Apples ride along a harvester's spine on a belt 420 mm wide, which needs a surface to slide on between its end rollers. Twenty-five spines are built a year. Measure x from the rear roller's axis and z from the line through both axes. Both rollers have a 50 mm radius, and the front axis is at x = 2,735. Steel side plates stand 510 mm apart from x = 720 forward and can be welded to. Behind them, two cheeks at the same spacing are bolted on later and can't. The cheeks come welded to a tie, and bolt to two 20 mm plates that are welded inside the side plates and reach back to x = 370, with their tops at z = 43. Belt and fruit together weigh about 4 kg a metre. The belt must not be lifted off its rollers. Leaves, juice and wash water come with the fruit.

The load is light, so a flat sheet is enough: 3 mm S235, laser-cut, 2,585 mm long and 509.8 mm wide. The 0.2 mm of play lets it slip between the side plates, which it then ties together. Behind them the same width would leave only 0.1 mm a side to the cheeks, and a welded pair can well be 1 mm too narrow, so it might not go on over the sheet. From x = 75 to 725 the sheet is therefore 500 mm wide. That leaves 5 mm a side, keeps the step 5 mm clear of the cheeks' front ends, and still lets the sheet reach 15 mm over each of the 20 mm plates.

It runs from x = 75 to 2,660 and so stays 38 mm clear of both rollers. It is set with its top at z = 49, 1 mm below the tops of the rollers, so the belt isn't lifted. Twelve slots of 260 × 60 mm in two rows take 4 kg out of 31.

The weak spot is the rear end. It projects 650 mm past the last weld, and left free it would sag about 14 mm under its own weight and the load. At x = 370, where it would sink 5.8 mm, the 20 mm plates catch it after 3 mm. They push up with about 43 N, which holds the end 6 mm higher, so I expect it to sag about 8 mm. There the belt's own tension has to carry the fruit; this is to be tried on the first spine.

CAD program (OpenSCAD, mm):

```openscad
// Belt bed. The carrying run slides on it. Here z = 0 is the middle of the sheet's thickness,
// which lies 47.5 above the line through the rollers' axes.

$fn = 96;

UPRIGHT_OUT = 260;
SPINE_IN = UPRIGHT_OUT - 5;
DRUM_X = 2735;
BELT_BED_T = 3;
// Behind the step the sheet is narrower, and stays 5 clear of the cheeks, which are fitted later
BELT_BED_STEP = 725;
BELT_BED_HALF = SPINE_IN - 0.1;
BELT_BED_REAR_HALF = SPINE_IN - 5;
BELT_BED_OUTLINE = [
    [75, -BELT_BED_REAR_HALF],
    [BELT_BED_STEP, -BELT_BED_REAR_HALF],
    [BELT_BED_STEP, -BELT_BED_HALF],
    [DRUM_X - 75, -BELT_BED_HALF],
    [DRUM_X - 75, BELT_BED_HALF],
    [BELT_BED_STEP, BELT_BED_HALF],
    [BELT_BED_STEP, BELT_BED_REAR_HALF],
    [75, BELT_BED_REAR_HALF]
];
BELT_BED_SLOTS = [for (u = [400 : 400 : 2400], v = [-100, 100]) [u, v]];

// A slot along x, centred, by its overall length and width
module slot(length, width) {
    hull()
        for (side = [-1, 1])
            translate([side * (length - width) / 2, 0])
                circle(d = width);
}

linear_extrude(height = BELT_BED_T, center = true)
    difference() {
        polygon(BELT_BED_OUTLINE);
        for (at = BELT_BED_SLOTS)
            translate(at)
                slot(260, 60);
    }
```
